An operator steers a hanging windshield by a grip low on the tool, and needs a handle there that suits short and tall people.

Datum is the upright front face of a steel plate, 58 mm wide and 62 mm high, that carries the handle at its middle. Below the plate, 180 mm under that middle, air fittings stick out 43 mm in front of the datum face. A gloved hand must pass between them and the grip. The grip is a bought rubber sleeve, 28 mm outside, for 22 mm tube, and should offer at least 250 mm of upright length.

Hands push with up to 80 N in any direction at the lower end. Indoor use; 60 a year.

One bent tube does it: straight out from the plate, then down. The sleeve sets the diameter at 22 mm. The tube's axis comes down 132 mm in front of the plate, so the grip's inner side is at 118 mm and leaves 75 mm to the fittings, enough for a gloved hand.

The drop is 334 mm. After the bend, 290 mm stay straight for the sleeve, so hands can hold it high or low.

Pushed fore and aft at the end, 80 N makes 27 N·m at the plate. With a 3 mm wall the section modulus is 753 mm³ and the stress 35 MPa, a tenth of the steel's yield strength. The end gives only about 1.2 mm, so the handle feels stiff, and the wall is thick enough to weld all round. The bend has a 44 mm radius, twice the diameter, which this wall takes without flattening much. S355 tube is cut, bent once and welded square to the plate.

The model, in build123d:

```python
"""Lower handle."""

from build123d import *

HANDLE_D = 22
HANDLE_WALL = 3
HANDLE_BEND = 44
HANDLES = {"upper": (166, 220), "middle": (110, 690), "side": (122, 450), "lower": (132, 334)}  # reach, drop
HANDLE_BLOCK_D = 30
HANDLE_HOLE = 5.5
WAYS = {
    "+Z": Plane.XY, "-Z": Plane(origin=(0, 0, 0), x_dir=(1, 0, 0), z_dir=(0, 0, -1)),
    "-Y": Plane.XZ, "+Y": Plane(origin=(0, 0, 0), x_dir=(-1, 0, 0), z_dir=(0, 1, 0)),
    "+X": Plane.YZ, "-X": Plane(origin=(0, 0, 0), x_dir=(0, -1, 0), z_dir=(-1, 0, 0)),
}


def at(x=0, y=0, z=0, way="+Z", spin=0):
    """A place whose z axis points the given way."""
    return Pos(x, y, z) * WAYS[way].location * Rot(0, 0, spin)


UPRIGHT = (Align.CENTER, Align.CENTER, Align.MIN)


def hole(diameter, depth, *places):
    """Holes that run along the z axis of their places."""
    with Locations(*places or [at()]):
        Cylinder(diameter / 2, depth, align=UPRIGHT, mode=Mode.SUBTRACT)


def pierce(diameter, places=((0, 0),)):
    """Round holes in the sketch that is being drawn."""
    with Locations(*places):
        Circle(diameter / 2, mode=Mode.SUBTRACT)


def handle(reach, drop, cross_screw=False):
    """Runs along x, then bends down."""
    with BuildPart() as tube:
        with BuildLine(Plane.XZ):
            FilletPolyline((0, 0), (reach, 0), (reach, -drop), radius=HANDLE_BEND)
        with BuildSketch(Plane.YZ):
            Circle(HANDLE_D / 2)
            pierce(HANDLE_D - 2 * HANDLE_WALL)
        sweep()
        if cross_screw:
            hole(HANDLE_HOLE, 2 * HANDLE_D, at(HANDLE_BLOCK_D / 2, 0, -HANDLE_D))
    return tube.part


result = handle(*HANDLES['lower'])
```
